Each leg of a hexapod carries its own servo board on the side of its motor. The board needs a housing; a flat lid closes it.

Datum: on the flat of the motor, midway between its two threads; x along the leg.
- Motor: the flat is 37 mm wide and runs from x -56, where it ends in a step up to 4 mm high, to 60, with two M3 threads at x ±44. Leads come out of an opening 16 x 12 mm at x -29.
- Board: 98 x 43 x 1.6 mm, corners rounded to 3 mm, holes at x ±44, solder tails under it up to 3 mm, the outermost at x -40, y 16, on the gland's side. Mated plugs stand 16.5 mm above it, and their wires bend over the top in another 6 to 7 mm.
- Supply cable, 6.5 mm, through an M12 gland at the lower end (x negative); a 2 mm sensor lead at the other end, in a 4 mm bush.
- The leg moves and stands at any angle; the board warms up.
- Long screws from the lid should hold everything. Round each, a spacer sleeve 6 mm across and 25 mm long stands between board and lid.
- Twelve a year.

Twelve a year justify no mould, and aluminium leads the board's heat into the motor housing, so the box is milled from 6061-T6 flat bar. It measures 111.5 x 50 mm. At the upper end the flat runs on for 4 mm, but at the lower end a box of 112 would stop right at the step, with no play, and might not seat. So it ends 0.5 mm short of the step; its wall there is 5.5 mm, which still holds the gland. The lid, 112 long, reaches 0.5 mm over that end, well above the step.

The height of 33 follows from the stack: ledge 6.4, board 1.6, plugs 16.5, which makes 24.5, and 8.5 for the wires.

The board lies on two ledges at the ends. Between them the floor drops to 3 mm, which leaves 3.4 mm for the solder tails. One tail misses this well: it ends at x -38, and the supply plug's first pin is at x -40. On a plain ledge that tail would lift the board and short its 48 V line to the box, so the ledge has a round pocket of 10 mm at x -40, y 16, as deep as the well.

The room of 100 x 45 gives the board 1 mm along its sides and 0.6 mm at its rounded corners. The screws at x ±44 pass lid, spacer sleeves, board and ledge into the motor. The sleeves fill the 25 mm from board to lid, so one pair clamps it all.

Side walls are 2.5 mm, the end walls 6 and 5.5, because the gland's M12 thread sits in the lower one. It lies 12 mm off the middle, clear of the screw. The floor has the same 16 x 12 opening as the motor.

The model, in FreeCAD:

```python
"""Strut box."""

import FreeCAD as App
import Part
from FreeCAD import Vector

CLEAR = {3: 3.4, 4: 4.5, 5: 5.5, 6: 6.6, 8: 9, 10: 11, 12: 13.5, 16: 17.5, 20: 22, 24: 25}
BOX_L = 112  # its lower end would meet the step in the motor's flat
BOX_PLAY = 0.5  # so it stops so far short of that
BOX_W = 50
BOX_H = 33
BOX_ROOM = 100
BOX_ROOM_W = 45
BOX_WELL = 76
BOX_FLOOR = 3
BOX_LEDGE = 6.4
BOX_R = 5
FEED_PIN, TAIL_POCKET_D = (-40, 16), 10  # the supply plug's first pin, whose solder tail misses the well
BOX_SCREWS, BOX_WINDOW, BOX_WINDOW_X, BOX_GLAND, BOX_WIRE_D = [(-44, 0), (44, 0)], (16, 12), -29, (12, 16), 4
XY = App.Placement()
YZ = App.Placement(Vector(0, 0, 0), App.Rotation(Vector(0, 1, 0), Vector(0, 0, 1), Vector(1, 0, 0), "XYZ"))


def rounds(d, z0, z1, points=((0, 0),), plane=XY):
    """Round bosses from z0 to z1 on a plane."""
    return [
        Part.makeCylinder(d / 2, z1 - z0, Vector(x, y, z0)).transformed(plane.toMatrix())
        for x, y in points
    ]


def rounded_block(length, width, height, x=0, z=0):
    """Block with rounded upright edges, centred on (x, 0) and standing on z."""
    block = Part.makeBox(length, width, height, Vector(x - length / 2, -width / 2, z))
    upright = [e for e in block.Edges if abs(e.Vertexes[0].Z - e.Vertexes[1].Z) > height / 2]
    return block.makeFillet(BOX_R, upright)


def box_window():
    return rounded_block(*BOX_WINDOW, BOX_FLOOR, x=BOX_WINDOW_X)


box = rounded_block(BOX_L - BOX_PLAY, BOX_W, BOX_H, x=BOX_PLAY / 2)
for length, floor in ((BOX_ROOM, BOX_LEDGE), (BOX_WELL, BOX_FLOOR)):
    box = box.cut(rounded_block(length, BOX_ROOM_W, BOX_H, z=floor))
box = box.cut(box_window())

holes = rounds(TAIL_POCKET_D, BOX_FLOOR, BOX_LEDGE, [FEED_PIN])
holes += rounds(CLEAR[3], 0, BOX_LEDGE, BOX_SCREWS)
holes += rounds(12, -BOX_L / 2, -BOX_ROOM / 2, [BOX_GLAND], YZ)
holes += rounds(BOX_WIRE_D, BOX_ROOM / 2, BOX_L / 2, [BOX_GLAND], YZ)
for hole in holes:
    box = box.cut(hole)

result = box.removeSplitter()
Part.show(result)
```
